Cover the front of a delivery robot's base, round its sensors. The cover must come off forward for service with the tower in place. Axes: x right from centre, y rearward from the wheel axle, z up from the floor.

- Lidar: 58 mm across at (0, −203), scanning between z = 228 and 252 over more than 200°.
- Two depth cameras look out at (±65, −241, 196), turned 34° outward and 30° up.
- Two ultrasonic pairs, 12 mm transducers 27 mm apart, at x = ±110, z = 156, turned 14° outward.
- Below: a bumper and skirt up to z = 103, stepping down to 72 behind y = −138. Above: doors from z = 253.
- Blue corner lamps just above the bumper need lenses.
- Frame faces to fix to: a steel wall at y = −165 with M4 nuts at x = ±43, z = 240, and M4 spacers ending at (±194, 48, 240).
- The rear cover meets it at y = 48.
- 3,000 a year; white; no visible screws.

The lidar's view shapes this cover. Its top drops to a slot floor at z = 225, 3 mm under the scan, and rises again only at the slot's rear ends. A drafted wall stands behind the lidar, up to z = 250.5.

That wall also hides the fixings: four M4 screws at z = 240, driven from the front inside the slot. The lidar's opening is 61 mm wide and runs on rearward through the wall, so the cover slides off forward past the lidar.

It is 3 mm ABS, injection moulded with the tool opening upward, then painted. The four 14 mm ultrasonic ports and the screw holes are level, across that direction, so a jig drills them afterwards.

Each camera looks through a 35 × 9 mm slot in a hollow whose face is square to its view. The lower front corners are cut out for the lamp lenses. The rear edges have a rebate for the next cover's tongue.

CAD program (CadQuery, mm):

```python
"""Front base cover."""

import math
import cadquery as cq

FRONT = (0, -1, 0)
SIDES = (1, -1)  # right, left
CLEAR = {3: 3.4, 4: 4.5, 5: 5.5, 6: 6.6}
FAR = 320  # beyond every cover
WALL, SEAM, DRAFT = 3, 0.4, 0.6
BASE = ((-272, 60, 269, 60, 229.5, -60, 2.95, 4.0),
        (-271.3, 120, 268.3, 120, 228.8, -60, 2.95, 4.0),
        (-270.8, 165, 267.8, 165, 228.3, -60, 2.95, 4.0),
        (-270.4, 192, 267.4, 192, 228, -60, 2.95, 4.0),
        (-270, 208, 267, 208, 227.7, -60, 2.95, 4.0),
        (-257, 218, 255, 218, 219, -60, 2.95, 4.0),
        (-240, 229, 240, 229, 205, -60, 2.95, 4.0))
TAIL = (*BASE[:2], (-271, 190, 267.6, 190, 228.1, -60, 2.95, 4.0), (-271, 270, 266.7, 270, 227, -60, 2.95, 4.0))
SKIRT_TOP = 72
BUMPER_TOP = 103
STEP_Y = (-153, -138)  # the skirt's top edge steps down behind the bumper
SLOT_FLOOR, SLOT_TOP, SLOT_END, SLOT_SCREW_Z, SLOT_SEAT_Z = 225, 250.5, 45, 240, 246
SLOT_RAMP_Z, SLOT_RAMP = 235, 25  # the slot's floor rises toward its ends
LAP = 6
LAP_GAP = 0.3
WING_LAP_TOP = 190
CAMERA_SCOOP = (((100, -264, 177), (0, -0.2, 1)), ((148, -246, 179), (-0.2, -0.77, 0.6)))
LENS = ((-247, 0), (-222, 11), (-163, 11), (-155, 0))  # y, and height above the cover's lower edge
TYRE_D = 173
AXLE_Z = TYRE_D / 2
AXLE_FLAT = 7
ARM_Z = AXLE_Z + AXLE_FLAT
CASTOR_H = ARM_Z
BRIDGE_T = 5
SHEET_T = 2
REAR_PILLAR = (194, 100)
LIDAR_Y, LIDAR_Z, LIDAR_D, LIDAR_WALL_Y = -203, 206, 58, -165
CAMERA_TAB, CAMERA_YAW, CAMERA_SLOPE, CAMERA = (51, -220), 34, 60, (40, 14, 10)
CAMERA_SLOT, CAMERA_SLOT_R = (35, 9), 1.5
SONAR_TAB, SONAR_YAW, SONAR_Z, SONAR_PITCH = (104, -236), 14, 156, 27
RAIL_Z = CASTOR_H + BRIDGE_T


def seat(x, y, z, way):
    """A place whose z axis points the given way: a screw's head lies on that side."""
    return cq.Location(cq.Plane((x, y, z), (0, 1, 0) if way[0] else (1, 0, 0), way))


def symmetric(half):
    """A whole outline from its right half."""
    return [*half, *[(-x, *rest) for x, *rest in reversed(half) if x]]


def polar(radius, angle):
    return radius * math.cos(math.radians(angle)), radius * math.sin(math.radians(angle))


def lean(length, angle=DRAFT):
    return length * math.tan(math.radians(angle))


def block(x=(-FAR, FAR), y=(-FAR, FAR), z=(0, 1200)):
    return cq.Workplane().box(x[1] - x[0], y[1] - y[0], z[1] - z[0], centered=False).translate((x[0], y[0], z[0]))


def across(points):
    """A side view (y, z) drawn out along x."""
    return cq.Workplane("YZ", origin=(-FAR, 0, 0)).polyline(points).close().extrude(2 * FAR)


def holes(body, places, d, reach=12):
    """Drills the body along the z axis of each place."""
    drill = cq.Workplane().cylinder(2 * reach, d / 2).val()
    for place in places:
        body = body.cut(drill.moved(place))
    return body


def bend_frame(at, heading):
    return cq.Plane(at, (*polar(1, heading), 0), (*polar(1, heading - 90), 0))


def flange_face(at, heading, t, angle, along):
    """A place on the outer face of a sheet-metal flange that holds a sensor, so far beyond its bend; x runs along the bend."""
    way = math.copysign(1, angle)
    frame = cq.Plane(
        cq.Location(bend_frame(at, heading))
        * cq.Location((0, t / 2 + 1.5 * t * way, 0))
        * cq.Location((0, 0, 0), (0, 0, 1), angle)
        * cq.Location((along, -2 * t * way, 0))
    )
    return cq.Location(cq.Plane(frame.origin, frame.zDir * -1, frame.yDir * -way))


def ring(row, count=48):
    front, front_z, rear, rear_z, half, widest, full_front, full_rear = row
    points = []
    for k in range(count):
        c, s = polar(1, 360 * k / count)
        n, depth = (full_rear, rear - widest) if c > 0 else (full_front, widest - front)
        r = (abs(s) ** n + abs(c) ** n) ** (-1 / n)
        y = widest + depth * r * c
        points.append(cq.Vector(-half * r * s, y, front_z + (rear_z - front_z) * (y - front) / (rear - front)))
    return points


def loop(points):
    return cq.Wire.assembleEdges([cq.Edge.makeSpline(points, periodic=True, parameters=list(range(len(points) + 1)))])


def eased(rows, steps=3):
    """Sections on a smooth curve that the rows steer."""
    rows = [[2 * a - b for a, b in zip(*rows[:2])], *rows, [2 * b - a for a, b in zip(*rows[-2:])]]
    spans = [(k, j / steps) for k in range(len(rows) - 2) for j in range(steps)]
    spots = [(0, 0.5), *[s for s in spans if 0.5 < sum(s) < len(rows) - 2.5], (len(rows) - 3, 0.5)]
    return [[((1 - t) ** 2 * (a + b) + t * t * (b + c)) / 2 + 2 * t * (1 - t) * b for a, b, c in zip(*rows[k:k + 3])] for k, t in spots]


def skin(rows, inset=0):
    """The solid inside a lofted skin, or that much further in."""
    grid, wires = [ring(r) for r in eased(rows)], []
    for i, points in enumerate(grid):
        square = cq.Vector(1, 0, 0).cross(points[0] - points[len(points) // 2])
        rises = [b - a for a, b in zip(grid[i - 1], grid[i + 1])] if 0 < i < len(grid) - 1 else [square] * len(points)
        runs = [points[(j + 1) % len(points)] - points[j - 1] for j in range(len(points))]
        moved = [p - run.cross(rise).normalized() * inset for p, run, rise in zip(points, runs, rises)]
        wires.append(loop(moved[9:] + moved[:9]))
    return cq.Workplane(obj=cq.Solid.makeLoft(wires))


LOW_CAMERAS = [flange_face((s * CAMERA_TAB[0], CAMERA_TAB[1], LIDAR_Z - SHEET_T), s * CAMERA_YAW - 90, SHEET_T, -CAMERA_SLOPE, 18) for s in SIDES]
LOW_WINDOWS = [p * cq.Location((0, 0, CAMERA[2] + 1.5 + WALL)) for p in LOW_CAMERAS]
SONARS = [flange_face((s * SONAR_TAB[0], SONAR_TAB[1], RAIL_Z), s * SONAR_YAW - 90, SHEET_T, 90, SONAR_Z - RAIL_Z - 2 * SHEET_T) for s in SIDES]
SLOT_SCREWS, NOSE_SCREWS = ([seat(s * x, y - WALL - lean(SLOT_SEAT_Z - SLOT_SCREW_Z + 2), SLOT_SCREW_Z, FRONT) for s in SIDES] for x, y in ((REAR_PILLAR[0], SLOT_END + WALL), (43, LIDAR_WALL_Y)))


def above_skirt(gap):
    return across([(-FAR, BUMPER_TOP + gap), (STEP_Y[0] + gap, BUMPER_TOP + gap), (STEP_Y[1] + gap, SKIRT_TOP + gap), (FAR, SKIRT_TOP + gap), (FAR, 400), (-FAR, 400)])


def hollow(faces, bounds, inset):
    """A dent between sloping faces, with blended valleys."""
    part = bounds
    for face in faces:
        part = part.intersect(cq.Workplane(face).workplane(offset=-inset).rect(2 * FAR, 2 * FAR).extrude(2 * FAR))
    valleys = part.edges().filter(lambda e: sum(abs(f.toLocalCoords(e.Center()).z + inset) < 0.01 for f in faces) == 2)
    return valleys.fillet(8 + inset)


def scoop(inset):
    """The hollow that the right-hand low camera looks out of."""
    return hollow([cq.Plane(LOW_WINDOWS[0]), *[cq.Plane(at, None, way) for at, way in CAMERA_SCOOP]], block((2, 240), (-285, -150), (150, 240)), inset)


def slot_wall(inset, top):
    """The wedge behind the lidar, round the frame that carries the tower, and the ramps at the slot's ends."""
    def plan(z, ramp):
        back = inset + lean(z - SLOT_SEAT_Z)
        side, slope = 225.5 - back, math.radians(SLOT_RAMP)
        wedge = [(58 - 0.6 * back, LIDAR_WALL_Y - WALL + back), (180 - 0.6 * back, SLOT_END + back), (side, SLOT_END + back)]
        front = [(side, SLOT_END - (SLOT_RAMP_Z - z) / math.tan(slope) + inset / math.sin(slope))] if ramp else wedge
        return cq.Wire.makePolygon([cq.Vector(x, y, z) for x, y in symmetric([*front, (side, 120)])], close=True)
    return [cq.Solid.makeLoft([plan(200, ramp), plan(top, ramp)], True) for ramp in (False, True)]


def nose_form(inset):
    dent = scoop(inset)
    return (
        skin(BASE, inset)
        .intersect(block(y=(-FAR, 100), z=(0, SLOT_FLOOR - inset)))
        .cut(dent)
        .cut(dent.mirror("YZ"))
        .union(cq.Workplane().newObject(slot_wall(inset, SLOT_TOP + 2 * inset)))
    )


def lens_room(margin):
    foot = BUMPER_TOP + 1
    (a, _), (b, rise), (c, _), (d, _) = LENS
    return across([(a - margin, foot - 10 * margin), (a - margin, foot + 2 + margin), (b, foot + rise + margin), (c + margin, foot + rise + margin), (d + margin, foot + 2), (d + margin, foot - 10 * margin)])


def behind_slot(gap):
    return across([*[(SLOT_END + WALL + gap + lean(z - SLOT_SEAT_Z), z) for z in (0, 400)], (400, 400), (400, 0)])


def wing_lap(play):
    """The inner half of the rear base cover's wall goes on as a tongue, in a rebate of the front base cover."""
    tongue = behind_slot(1 - LAP - play).intersect(block(y=(0, SLOT_END + 2 * WALL), z=(SKIRT_TOP - 5, WING_LAP_TOP + play)))
    return skin(TAIL, (WALL + LAP_GAP - play) / 2).intersect(tongue)


def nose_moulding():
    part = above_skirt(1).cut(behind_slot(-0.02)).intersect(nose_form(0)).cut(nose_form(WALL))
    # the cover slides on past the lidar
    part = part.cut(
        cq.Workplane("XY", origin=(0, LIDAR_Y + 30, SLOT_FLOOR - 8))
        .slot2D(60 + LIDAR_D + 3, LIDAR_D + 3, 90)
        .extrude(40, taper=-1)
    )
    # open along each camera's line of sight
    window = cq.Workplane().box(*CAMERA_SLOT, 2 * (WALL + 1)).edges("|Z").fillet(CAMERA_SLOT_R).val()
    for place in LOW_WINDOWS:
        part = part.cut(window.moved(place))
    return part.cut(lens_room(0.1)).cut(wing_lap(SEAM))


part = nose_moulding()
part = holes(part, [p * cq.Location((s * SONAR_PITCH / 2, 0, 20)) for p in SONARS for s in SIDES], 14)
part = holes(part, NOSE_SCREWS + SLOT_SCREWS, CLEAR[4], 5)

result = part
```
